- Ties the left and right landing legs of a 101 kg spraying drone together, so that they can't spread or close. One sits in front, one behind.
- Each leg is a round 25 mm tube with an M5 bolt through it. The two bolts are parallel and 426 mm apart, and the bar lies against the legs' outer faces. Seen from the side, the front legs stand 6° off upright and the rear ones 40°.
- Worst load: a 2 g landing while sliding sideways puts 500 N along the bar, as push or pull.
- The rear bar also carries two 8 mm hoses, strapped on 85 mm either side of the middle.
- Hosed down daily; water must not stay inside.
- 60,000 a year.

The push decides the section. A flat strip of 30 x 3 mm would be easy to bolt on, but over 426 mm it buckles at about 260 N, and the bar must take 500. A 20 mm tube with a 1.5 mm wall would buckle only at about 14 kN; its 87 mm² of soft aluminium yield sooner, at 110 MPa or about 10 kN, which is still ample.

A round tube sits badly on a round leg, so both ends are pressed flat over 28 mm. They become 3 mm thick and 30.6 mm wide, with a 5.5 mm hole for the bolt. Beside the hole 75 mm² remain, and 500 N makes 7 MPa there. Between round and flat the tube changes over 24 mm.

Pressing folds the wall sharply at both edges, so the tube is 6061 in the softer T4 state. Even T4 wants an inside radius of about one wall, 1.5 mm, and these folds have almost none, so they are likely to crack: both ends must be annealed before they are pressed. Annealed, they yield at about 55 MPa, still far above the 7 MPa. The round middle also gives the hose straps a smooth seat. Water runs out through a 3 mm hole across both folded edges, 33 mm from each end. Holes at mid-length would not empty the bar. The pressed ends are wider than the tube, so in the front bar they reach 5 mm lower than the middle and each would keep a puddle; in the rear bar such holes would also lie 40° off the lowest line, and 1 mm of water would stay along the whole tube. Near the ends the hollow lies lowest in both bars, and the hole in the upper edge lets air in. Any closer to the end, the drill would score the flattened walls. A drop may cling in the last few millimetres, where the hollow narrows to nothing, and dries through the holes. They are drilled after pressing and leave 78 mm² of the tube's 87, more than remains beside the bolt.

The model, in build123d:

```python
"""Crossbar. Tube with both ends pressed flat and bolted to the legs."""

import math
from build123d import *

LEG_WALL = 1.5
BAR_X, BAR_D, BAR_FLAT, BAR_DRAIN, BAR_DRAIN_X = 213, 20, 28, 3, 194
SIDES = (1, -1)
Y = Vector(0, 1, 0)
Z = Vector(0, 0, 1)
CUT = Mode.SUBTRACT


def sin(degrees):
    return math.sin(math.radians(degrees))


def cos(degrees):
    return math.cos(math.radians(degrees))


def tan(degrees):
    return math.tan(math.radians(degrees))


def post(at, along, d, length, draft=0, mode=Mode.ADD):
    """A round boss or hole, d across where it starts; with draft it narrows on the way."""
    plane = Plane(Vector(at), z_dir=Vector(along))
    add(Solid.make_cone(d / 2, d / 2 - length * tan(draft), length, plane) if draft else Solid.make_cylinder(d / 2, length, plane), mode=mode)


BAR_HALF = BAR_X + BAR_FLAT / 2


def pressed(x, wide, high):
    """Section of a tube on its way to flat: two round ends and two shallow arcs; round where wide equals high."""
    r, run = high / 2, (wide - high) / 2
    arcs = [[Vector(x, k * (run + r * cos(a)), k * r * sin(a)) for a in (-75, 0, 75)] for k in SIDES]
    links = [[a[2], Vector(x, 0, k * r), b[0]] for k, a, b in ((1, *arcs), (-1, *arcs[::-1]))]
    return Face(Wire([Edge.make_three_point_arc(*points) for points in (arcs[0], links[0], arcs[1], links[1])]))


wide, flat = math.pi * (BAR_D - LEG_WALL) / 2 + LEG_WALL, BAR_HALF - BAR_FLAT
round_to = flat - 1.2 * BAR_D
with BuildPart() as bar:
    for inset, mode in ((0, Mode.ADD), (LEG_WALL, CUT)):
        d, thin = BAR_D - 2 * inset, max(2 * (LEG_WALL - inset), 0.3)
        rows = [(round_to, d, d), (flat, wide - 2 * inset, thin)] + [(BAR_HALF, wide, thin)] * (not inset)
        loft([pressed(-x, *size) for x, *size in reversed(rows)] + [pressed(*row) for row in rows], ruled=True, mode=mode)
    for side in SIDES:
        post((side * BAR_X, 0, -BAR_D), Z, 5.5, 2 * BAR_D, mode=CUT)
        post((side * BAR_DRAIN_X, -BAR_D, 0), Y, BAR_DRAIN, 2 * BAR_D, mode=CUT)  # drains through both folded edges, where the hollow lies lowest

result = bar.part
```
